- Couples a recoil starter's reel to the engine while the rope is pulled; two work opposite each other.
- Datum: reel axis and the reel's flat face.
- Pivot: 5.8 mm hole in the reel, 9.5 mm deep, 14 mm from the axis.
- Engine cup: inner radius 27 mm, outer 29 mm, with notches; its rim ends 1.5 mm from the reel's face. At rest the pawl stays inside it; swung out by 35° it drives a notch.
- Reel stop: backs the swung-out pawl along a line 4 mm beside the pivot, from 3 to 11 mm out.
- Control plate, 1.5 mm thick, near face 7.5 mm from the reel: a radial slot 3.6 mm wide moves the pawl, from 17.2 mm (rest) to 20.7 mm (out) from the axis.
- Rope pull: 200 N daily, 400 N once, at 33 mm radius, shared by two pawls.
- 60,000 a year.

At 400 N on the rope, each pawl pushes the cup with 400 × 33 / 28 / 2 = 236 N. I mould it in PA6-GF30 with its pins in one piece, so there is nothing to assemble.

The arm is 4 mm thick and reaches about 21 mm from its pivot. Swung out, a flat near its tip lies radially on the notch, so the load does not push the pawl back in. The flat meets the 2 mm cup wall over 2.8 mm of height, which gives 42 MPa of pressure.

The reel's stop backs the arm to 11 mm out. There the load has a lever of about 6.8 mm and the arm is 8.7 mm wide: 236 × 6.8 / (4 × 8.7² / 6) is about 32 MPa.

A 5.5 mm pin, 9 mm long, turns in the reel. On the other face a 3.4 mm peg runs in the plate's slot, and a boss over the pivot ends 0.3 mm short of the plate, which keeps the pawl in its hole.

The part in FreeCAD (millimetres):

```python
"""Pawl. Swung out, the flat at its tip lies square on the notch of the starter cup.

Drawn at rest, with its pivot on the Z axis. The reel's axis is at X = -14, Y = 0;
the reel's flat face is at Z = 202.5, and the reel lies above it.
"""

import math

import FreeCAD as App
import Part
from FreeCAD import Vector

DRAFT = 1
SLIGHT = 0.6
REEL_Z = 202.5
PLATE_T = 1.5
PLATE_Z = 193.5
PAWL_PEG = (1, -8.5)
PAWL_HALF = 4
PAWL_T = 4
PAWL_PIN = 5.5


def pin(d, z0, z1, at=(0, 0), draft=SLIGHT):
    """A round boss of diameter d at z0, drafted toward z1."""
    h = abs(z1 - z0)
    r = d / 2 - h * math.tan(math.radians(draft))
    return Part.makeCone(d / 2, r, h, Vector(*at, z0), Vector(0, 0, z1 - z0))


def outline(corners, z, inset=0):
    """The rounded outline at height z, drawn in by inset; corners are (x, y, radius), anticlockwise."""
    arcs = []
    for i, (x, y, r) in enumerate(corners):
        x0, y0, _ = corners[i - 1]
        x1, y1, _ = corners[(i + 1) % len(corners)]
        p = Vector(x, y, z)
        back_along = Vector(x0 - x, y0 - y, 0).normalize()
        onward = Vector(x1 - x, y1 - y, 0).normalize()
        half = back_along.getAngle(onward) / 2
        centre = p + (back_along + onward).normalize() * (r / math.sin(half))
        start = math.degrees(math.atan2(y - y0, x - x0)) - 90
        end = math.degrees(math.atan2(y1 - y, x1 - x)) - 90
        arcs.append(Part.makeCircle(r - inset, centre, Vector(0, 0, 1), start, end))

    edges = []
    for i, arc in enumerate(arcs):
        following = arcs[(i + 1) % len(arcs)]
        edges.append(arc)
        edges.append(Part.makeLine(arc.Vertexes[-1].Point, following.Vertexes[0].Point))
    return Part.Wire(edges)


face, back, w = REEL_Z - 0.3, PLATE_Z + PLATE_T + 0.3, PAWL_HALF

corners = [
    (-w, w, w - 0.1),
    (-5, -16.1, 2),
    (-3.6, -21.4, 0.6),
    (0.5, -21.2, 0.6),
    (w, -13, 10),
    (w, w, w - 0.1),
]

body = Part.makeLoft(
    [
        outline(corners, face),
        outline(corners, face - PAWL_T, PAWL_T * math.tan(math.radians(DRAFT))),
    ],
    True,  # solid
    True,  # ruled
)

pawl = body.multiFuse([
    pin(PAWL_PIN, face, face + 9),
    pin(4.4, face - PAWL_T, back),
    pin(3.4, face - PAWL_T, PLATE_Z, PAWL_PEG),
])

result = pawl
Part.show(result)
```
